Five times a year we need the upright of a head-operated steering fork for a wheelchair, which joins the fork's crossbar to a foot clamped on the steering lever. Measured up from the foot's clamp screw, the foot has a flat front seat 26 mm wide from 42 to 91 mm, with M5 threads at 50 and 78, and the crossbar, 22 mm high, is centred at 268 with two M4 screws 11 mm apart, one above the other. The crossbar may be knocked with 60 N forward or back, and since the upright leans forward 12 degrees, its weight is felt by the sitter's head.

Both neighbours offer flat faces, so a flat strip is enough: 6061-T6 plate, 22 mm wide and 6 thick, laser-cut and then drilled. It runs from 42 to 286 mm above the clamp screw and weighs 86 g. In steel it would be about 250 g, all of it leaning toward the head.

A knock backwards presses the strip onto its seat and bends it at the seat's top edge: 60 N on 177 mm over 132 mm³ is 80 MPa. A knock forwards pulls on the upper M5 screw, where the 5.5 mm hole leaves 99 mm³ and the lever is 190 mm. That gives 115 MPa against a yield of about 240. A 4 mm strip would reach 259 there.

The crossbar's two holes are 4.5 mm. Having them in line up the middle keeps the full width on both sides, and the second screw stops the crossbar from turning. The corners are rounded to 2 mm.

The part in build123d (millimetres):

```python
"""Mast. y is measured from the clamp screw."""

from build123d import *

SIDES = (-1, 1)  # below and above the crossbar's middle
CLEAR = {3: 3.4, 4: 4.5, 5: 5.5, 6: 6.6, 8: 9}  # clearance holes
FOOT_STEP = 42
MAST_W, MAST_T, MAST_TOP, MAST_SCREWS = 22, 6, 286, (50, 78)
FORK_UP = 268
FORK_SCREWS = 11
Z = Vector(0, 0, 1)


def at(point, z_dir, x_dir=None):
    """The place whose z points along z_dir."""
    return Plane(origin=point, z_dir=z_dir, x_dir=x_dir).location


def through(d, direction, points, length=60):
    """Holes through the piece that is being built, centred on the points."""
    with Locations(*[at(point, direction) for point in points]):
        Cylinder(d / 2, length, mode=Mode.SUBTRACT)


MAST_HOLES = {5: [(0, y) for y in MAST_SCREWS], 4: [(0, FORK_UP + s * FORK_SCREWS / 2) for s in SIDES]}

with BuildPart() as mast:
    with BuildSketch():
        with Locations((0, FOOT_STEP)):
            RectangleRounded(MAST_W, MAST_TOP - FOOT_STEP, 2, align=(Align.CENTER, Align.MIN))
    extrude(amount=MAST_T)
    for screw, points in MAST_HOLES.items():
        through(CLEAR[screw], Z, points)

result = mast.part
```
